- Bears the nose of a classroom robot car on a rolling 12 mm steel ball.
- Load: 40 N upward from the ball, when a child leans on the car.
- Datum: ball centre, z up, y forward.
- Above: the underside of a circuit board at z 9.65, with 2.5 mm holes at x ±8.5. Solder pins stick out 1.2 mm below it at y 4.9, between x −5.1 and 5.1, and must not be touched.
- Below: a cup that holds the ball, with its flat rim at z 6.2, 15.6 mm outside and 12.4 inside, and a screw ear at x ±8.5.
- 2.2 mm screws pass from the board into those ears.
- No lubricant. 10,000 a year.

The ball slides on this piece under load and dry, so I choose acetal, injection-moulded and parted at the face that lies on the cup.

It is a lid 1.4 mm thick with a spherical hollow of 6.1 mm radius. A spigot reaches 1.6 mm into the cup, centres the lid and carries the hollow further round the ball.

Resting the lid flat on the board would crush the solder pins. Two round feet at the screws therefore stand 2.05 mm tall, which leaves 0.85 mm over the pins and sets the board's height.

The lid now spans 17 mm between the feet. At its middle 40 N gives 40 × 17/4 = 170 N mm. A plain strip 15.6 mm wide and 1.5 thick, as at the crown, would see 29 MPa, about half of what acetal bears, and the spigot's ring stiffens it further. The screws pass through 2.5 mm holes in the feet.

The part in FreeCAD (millimetres):

```python
"""Caster seat. The lid that the ball bears on; its feet hold the caster clear of the solder pins under the circuit board"""

import math

import FreeCAD as App
import Part
from FreeCAD import Vector

DRAFT = 1
TYRE_D = 44.5
AXLE_Z = TYRE_D / 2
BALL_D = 12
MOTOR_H = 10
BOARD_T = 1.6
BOARD_TOP = AXLE_Z - MOTOR_H / 2
BOARD_Z = BOARD_TOP - BOARD_T
TAPPING_CLEAR = 2.5
CASTER_SPAN = 17
CUP_D = 15.6
CUP_TOP = 6.2
BALL_PLAY = 0.1
CASTER_EAR_D = 5.2
SEAT_T = 1.4
SEAT_SPIGOT = 1.6

r = BALL_D / 2 + BALL_PLAY
x = CASTER_SPAN / 2
ear_r = CASTER_EAR_D / 2

slot = Part.Wire([
    Part.LineSegment(Vector(-x, -ear_r, CUP_TOP), Vector(x, -ear_r, CUP_TOP)).toShape(),
    Part.Arc(Vector(x, -ear_r, CUP_TOP), Vector(x + ear_r, 0, CUP_TOP), Vector(x, ear_r, CUP_TOP)).toShape(),
    Part.LineSegment(Vector(x, ear_r, CUP_TOP), Vector(-x, ear_r, CUP_TOP)).toShape(),
    Part.Arc(Vector(-x, ear_r, CUP_TOP), Vector(-x - ear_r, 0, CUP_TOP), Vector(-x, -ear_r, CUP_TOP)).toShape(),
])
ears = Part.Face(slot).extrude(Vector(0, 0, SEAT_T))
seat = Part.makeCylinder(CUP_D / 2, SEAT_T, Vector(0, 0, CUP_TOP)).fuse(ears).removeSplitter()

foot_h = BOARD_Z - BALL_D / 2 - CUP_TOP - SEAT_T
foot_top_r = ear_r - foot_h * math.tan(math.radians(DRAFT))
feet = [Part.makeCone(ear_r, foot_top_r, foot_h, Vector(px, 0, CUP_TOP + SEAT_T)) for px in (-x, x)]
spigot = Part.makeCone(r - 0.15, r - 0.02, SEAT_SPIGOT, Vector(0, 0, CUP_TOP - SEAT_SPIGOT))
seat = seat.multiFuse(feet + [spigot]).removeSplitter()

seat = seat.cut(Part.makeSphere(r))
for px in (-x, x):
    seat = seat.cut(Part.makeCylinder(TAPPING_CLEAR / 2, BALL_D, Vector(px, 0, 0)))

result = seat.removeSplitter()
Part.show(result)
```
